We need 300 bearings a year for the cross shaft that clamps the sheet in a folding machine, one at each end of the shaft. The shaft is ground to 69.92 mm and turns 120 degrees and back for each fold, three times a minute; the housing is bored 78.00 mm, 55 mm deep from the side plate's outer face, a rotating hub passes 0.5 mm outside that face, and grease comes weekly through a hole in the housing 40 mm in from it. A clamping link pulls on the shaft with 88 kN, 74 mm outboard of this bearing's middle and at right angles to the grease hole, and the next bearing is 161 mm inboard, so this one carries 88 × 235 / 161 = 128 kN, almost all of it while the shaft stands still, in dusty air.

High load and slow, part-turn motion call for a greased bronze bush. Over the full 55 mm of the housing the pressure is 128,000 N / (70 × 55 mm) = 33 MPa, which cast CuSn12 carries at this speed. Using the whole depth keeps the pressure down, and the end stays flush, clear of the hub.

The outside is turned to 78.05 mm, so it presses in with 0.05 mm of interference. The bore closes by about as much, so it is made 70.05 mm and ends at 70.00 mm, with 0.08 mm of play on the shaft. Seat and bore are turned in one chucking, which keeps the 4 mm wall even.

Both ends taper by 0.5 mm on the radius over 1.5 mm, to start the bush straight in its seat. A 4 mm hole, 40 mm from the outer end, lets the grease through. From the hole alone, the grease would escape most easily by the inner end, 15 mm away, and the 40 mm toward the link, where the shaft's bending presses hardest, could run short. So a groove runs along the bore through this hole, 1 mm deep and 6.4 mm wide, and ends 5 mm short of each end. It lies at right angles to the pull, where it costs almost no bearing area, and the shaft's turn of 120 degrees carries grease from it across the loaded side. Its section is a shallow arc that slopes into the bore at 34 degrees, and its edges are smoothed by hand, so that they don't scrape the grease off the shaft. It leaves 3 mm of wall.

The model, in build123d:

```python
"""Shaft bush."""

from build123d import *

TIGHT = 0.05
SIDE_T = 25
SHAFT_D = 70
SHAFT_SEAT = 78
BOSS_L = 30
GROOVE_R = 5  # of the grease groove's section
GROOVE_DEPTH = 1
GROOVE_LAND = 5  # from the groove to each end
Y = Vector(0, 1, 0)
Z = Vector(0, 0, 1)


def aim(at, way):
    """A place whose z points along way."""
    return Plane(at, z_dir=way).location


CUT = Mode.SUBTRACT
ON_BASE = (Align.CENTER, Align.CENTER, Align.MIN)


def boss(places, along, d, length, mode=Mode.ADD):
    with Locations(*[aim(p, along) for p in places]):
        Cylinder(d / 2, length, align=ON_BASE, mode=mode)


def drill(places, along, d, depth, blind=False, counterbore=None, countersink=None):
    boss(places, along, d, depth, CUT)
    if blind:
        with Locations(*[aim(Vector(p) + along * depth, along) for p in places]):
            Cone(d / 2, 0, 0.3 * d, align=ON_BASE, mode=CUT)
    if counterbore:
        boss(places, along, *counterbore, CUT)
    if countersink:
        with Locations(*[aim(p, along) for p in places]):
            Cone(countersink / 2, d / 2, (countersink - d) / 2, align=ON_BASE, mode=CUT)


def turned(rows, mode=Mode.ADD):
    """Revolves an outline of (radius, z) about z."""
    with BuildSketch(Plane.XZ) as outline:
        Polygon(*rows, align=None)
    revolve(outline.sketch, Axis.Z, mode=mode)


seat = SHAFT_SEAT
bore = SHAFT_D
length = BOSS_L + SIDE_T
oil_hole = (SIDE_T + BOSS_L / 2, Y)
tight = TIGHT

r, inner = (seat + tight) / 2, (bore + tight) / 2
with BuildPart() as piece:
    turned([(inner, 0), (r - 0.5, 0), (r, 1.5), (r, length - 1.5), (r - 0.5, length), (inner, length)])
    if oil_hole:
        drill([(0, 0, oil_hole[0])], oil_hole[1], 4, r)
        # The grease groove, along the bore through the hole; its edges are smoothed by hand.
        drill([(0, inner + GROOVE_DEPTH - GROOVE_R, GROOVE_LAND)], Z, 2 * GROOVE_R, length - 2 * GROOVE_LAND)

result = piece.part
```
